Design the upright that joins a trolling motor's underwater unit to its steering head. Heights are from the upright's foot.

The foot screws into a steel boss, M30 x 1.5 from 3 to 20 mm, with a plain 30.2 mm mouth up to 24 mm. It lands on a seat 26.6 to 28.5 mm across and squeezes a rubber plug inside it. The propeller's axis is 51 mm below the foot and must reach 750 mm below the tilt hinge. Above the hinge come 70 mm of mount, a 50 mm depth collar and 74 mm of the head's socket, bored 30.2 mm. An M6 bolt crosses the socket 9 mm below its floor.

The mount's lowest support is 108 mm below the hinge. Its tightest liner is 29.7 mm inside and must spread over the top end. Thrust is 200 N, and steering jerks reach 53 N m. Four 4.4 mm wires pass inside, on a 10 x 13 mm grid. Fresh water; 30,000 a year.

The stack of neighbours sets the length: 750 + 70 + 50 + 74 - 51 = 893 mm. I make it 896 mm.

The outside is 30 mm to suit thread and socket. With a 3 mm wall, 200 N acting 645 mm below the lowest support gives 129 N m and 82 MPa. The 6061-T6 tube yields at 240 MPa. The 24 mm bore passes the wires, whose bundle is 20.8 mm across its corners. The tube is extruded, sawn, machined and anodised black, so the sliding surface resists wear and water.

The foot is turned to 28 mm for 3 mm, so it enters the boss and lands on the seat. The thread runs from there to 22 mm and ends inside the boss's mouth, where sealant covers it.

The top tapers from 28 to 30 mm over 3 mm, to open the tight liner. A 6.2 mm hole 9 mm from the top takes the cross bolt. At 53 N m each wall carries about 1,960 N on 6 x 3 mm, or 109 MPa.

The model, in CadQuery:

```python
"""Column."""

import cadquery as cq

COLUMN_D = 30
COLUMN_WALL = 3
COLUMN_L = 896
CROSS_HOLE = 9
FOOT_D = 28
RUN_OUT = 3
COLUMN_TOE = [(FOOT_D, 0), (FOOT_D, RUN_OUT), (COLUMN_D, RUN_OUT + 1)]
COLUMN_TIP = [(COLUMN_D - 2, COLUMN_L), (COLUMN_D, COLUMN_L - 3)]  # it spreads the liners
SOCKET_SLOT = 6.2

# points are (diameter, place along the axis)
profile = [(0, 0), *COLUMN_TOE, *COLUMN_TIP[::-1], (0, COLUMN_L)]  # M30 x 1.5 at the foot

cross_hole = (
    cq.Workplane("YZ", origin=(0, 0, COLUMN_L - CROSS_HOLE))
    .circle(SOCKET_SLOT / 2)
    .extrude(COLUMN_D, both=True)
)

column = (
    cq.Workplane("XZ")
    .polyline([(d / 2, at) for d, at in profile])
    .close()
    .revolve(360, (0, 0, 0), (0, 1, 0))
    .faces("<Z")
    .workplane()
    .hole(COLUMN_D - 2 * COLUMN_WALL)
    .cut(cross_hole)
)

result = column
```
